This lever passes a handle's push on to a link deep in a door latch; 180,000 a year.

Origin: its pivot, an 8 mm journal 2.2 mm long, standing on a steel plate (z = 0). It turns 11° anticlockwise.

- Outside handle: a 6.5 mm stud at (-5.5, 41.5) pushes toward -x with up to 320 N.
- Inside handle: a nose of 2 mm radius at (17.2, 17.4), z = 1.1 to 3.1, pushes toward +y.
- Output: a link stud at (-9, -42.7), with a 4 mm tail to be headed over. Its shoulder ends at z = -8.5, in a pocket whose floor is at z = -9.
- The way to the outside handle's stud passes a paddle pivoted at (-3, 26.5): a 10.2 mm collar on a seat 0.8 mm high and about 11 mm wide, with a plate above it at z = 3.6.
- A spring hook of 1.2 mm wire rises at (-9.5, -48.1) and must be held.

Damp, greased, 100,000 cycles.

The output lies 8.6 mm lower than the pivot, so a flat lever won't do. I draw it from 2 mm DC01 as a channel whose floor falls to a cup at the link stud. The upturned rims stiffen the slope, where the push on the low stud tries to bend it. Holes are pierced after drawing so that they stay true: 8.15 mm at the pivot, 4.1 mm in the cup.

Toward the rear the floor steps up by 1 mm. It then lies 1.1 mm above the steel plate and 0.5 mm under the paddle's. The arm there has no rims, goes round the collar and ends in a finger to the left of the handle's stud, 0.05 mm from it. But the step runs aslant and crosses the arm again behind the collar. There the underside drops back to 0.1 mm above the plate, lower than the seat's top, and passes the seat's foot by little more than 0.1 mm: too little for pressed parts. Before tooling, the step must start 13 mm from the pivot, not 23 mm, measured along the line in which the floor falls; the whole arm behind the collar then lies 0.3 mm above the seat. A slanted edge on its right side meets the inside handle's nose.

A notch 2.4 mm wide, open at the cup's front, takes the spring's hook. Drawing needs soft steel and the pushed edges need hard steel, so the lever is case hardened after forming, then zinc plated and baked.

The model, in FreeCAD:

```python
"""Release lever, in the latch's coordinates: the brief's origin lies at (-29, 51, 26) here."""

from math import acos, atan2, cos, degrees, dist, radians, sin

import FreeCAD as App
import Part
from FreeCAD import Vector


def polar(r, angle, centre=(0, 0)):
    return centre[0] + r * cos(radians(angle)), centre[1] + r * sin(radians(angle))


sheet = 2
channel_r = 1
end_play = 0.2
bore_play = 0.15
rivet_play = 0.1
stop_play = 0.05
wire = 1.2
link_z = 8.8
deck_z = 24
cup_z = 17.5
rim_z = 31.5
crank = 1
plate_top = deck_z + sheet
release_z = plate_top + end_play / 2
transfer_z = release_z + crank
release_at = (-29, 51)
paddle_at = (-32, 77.5)
cup_at = (-38, 8.3)
stud_reach, stud_angle, fall_angle = 15.2, 99.5, 50
paddle_stud_at = polar(stud_reach, stud_angle, paddle_at)
pin_d = 8
stud_d = 6.5
link_stud = [(9.5, 1.3), (7, cup_z - link_z + end_play / 2), (4, sheet), (5.6, 1)]
up = Vector(0, 0, 1)


def joined(arcs):
    """A closed wire of arcs (start, middle, end) with straight lines between them."""
    edges = []
    for before, arc in zip(arcs[-1:] + arcs[:-1], arcs):
        edges.append(Part.LineSegment(before[2], arc[0]).toShape())
        edges.append(Part.Arc(*arc).toShape())
    return Part.Wire(edges)


def outline(plane, *corners, r=1):
    """A closed wire on a plane through corners (x, y) rounded by r, or (x, y, radius), listed either way round."""
    points = [plane.multVec(Vector(corner[0], corner[1], 0)) for corner in corners]
    arcs = []
    for before, at, after, corner in zip(points[-1:] + points[:-1], points, points[1:] + points[:1], corners):
        radius = corner[2] if len(corner) > 2 else r
        back = (before - at).normalize()
        ahead = (after - at).normalize()
        half = back.getAngle(ahead) / 2
        setback = radius * cos(half) / sin(half)
        middle = at + (back + ahead).normalize() * (radius / sin(half) - radius)
        arcs.append((at + back * setback, middle, at + ahead * setback))
    return joined(arcs)


def belt(*circles):
    """A closed wire of tangents laid anticlockwise round circles (x, y, radius); a negative radius is a hollow."""
    lines = []
    for a, b in zip(circles, circles[1:] + circles[:1]):
        normal = degrees(atan2(b[1] - a[1], b[0] - a[0]) - acos((a[2] - b[2]) / dist(a[:2], b[:2])))
        lines.append((Vector(*polar(a[2], normal, a), 0), Vector(*polar(b[2], normal, b), 0)))
    arcs = []
    for (x, y, r), ends, following in zip(circles, lines[-1:] + lines[:-1], lines):
        centre = Vector(x, y, 0)
        start, end = ends[1], following[0]
        middle = centre + ((start - centre) + (end - centre)).normalize() * abs(r)
        arcs.append((start, middle, end))
    return joined(arcs)


def grown(path, amount):
    face = Part.Face(path)
    return face.makeOffset2D(amount, join=2) if amount else face


def parallel(edge, direction):
    return isinstance(edge.Curve, Part.Line) and edge.Curve.Direction.cross(direction).Length < 1e-5


fall = Vector(*polar(1, fall_angle), 0)
across = Vector(*polar(1, fall_angle - 90), 0)
release_fall = App.Placement(Vector(*release_at, 0), App.Rotation(fall, up, across, "ZXY"))  # the floor falls to the cup in it
release_holes = [(release_at, pin_d + bore_play), (cup_at, link_stud[2][0] + rivet_play)]


def release_form(lift):
    """All that lies over the release lever's underside (lift 0) or inside its channel (lift = sheet)."""
    top = 40
    walls = belt((*cup_at, 6), (-29.5, 18.5, 14.3), (-13, 57, -4), (5, 67, 6), (5, 105, 6), (-43.2, 105, 6), (-39.5, 21.5, -6))
    floor = outline(release_fall * App.Placement(Vector(0, 0, -80), App.Rotation()),
                    (-60, cup_z), (-34, cup_z), (-26.4, 24.6, 2.5), (-17.5, release_z, 10), (23, release_z),
                    (26, transfer_z, 2.5), (80, transfer_z), (80, 50), (-60, 50), r=4.5)
    form = grown(floor, -lift).extrude(across * 160).common(grown(walls, -lift).extrude(up * top))
    edges = [edge for edge in form.Edges
             if edge.CenterOfMass.z < top - 0.001 and not parallel(edge, up) and not parallel(edge, across)]
    return form.makeFillet(channel_r + sheet - lift, edges)


def release_plan():
    x = paddle_stud_at[0] - stud_d / 2 - stop_play
    right = [(-50, -3), (-10, -3), (-10, 53), (-20.2, 53), (-19.5, 62, 8), (-14.8, 68.4, 6), (-8.3, 74.9, 1.5), (-9, 84, 12), (-15.5, 94, 8)]
    finger = [(-21.8, 95, 2), (-21.8, 87.5, 2), (x, 87.5, 1.2), (x, 94.5, 1), (x - 4.4, 94.5, 3.3), (x - 5, 83.1, 4)]
    left = [(-21, 83.1, 4), (-21, 73.5, 4), (-29, 69.5, 5), (-37.2, 57, 5), (-36.6, 51.5), (-50, 51.5)]
    return outline(App.Placement(), *right, *finger, *left)


# notch for the spring's hook
notch = outline(App.Placement(), (cup_at[0] - wire, -5), (cup_at[0] + wire, -5),
                (cup_at[0] + wire, cup_at[1] - 3.7), (cup_at[0] - wire, cup_at[1] - 3.7), r=0.4)

# everything above the sloping rim
release_rim = Part.makeCylinder(150, 50, release_fall.multVec(Vector(-17.5, rim_z, 0)), up - fall * 0.32)

part = release_form(0).cut(release_form(sheet))
part = part.common(Part.Face(release_plan()).extrude(up * rim_z))
part = part.cut(Part.Face(notch).extrude(up * rim_z))
part = part.cut(release_rim)
for at, d in release_holes:
    part = part.cut(Part.makeCylinder(d / 2, rim_z + 1, Vector(*at, 0)))

result = part.removeSplitter()
Part.show(result)
```
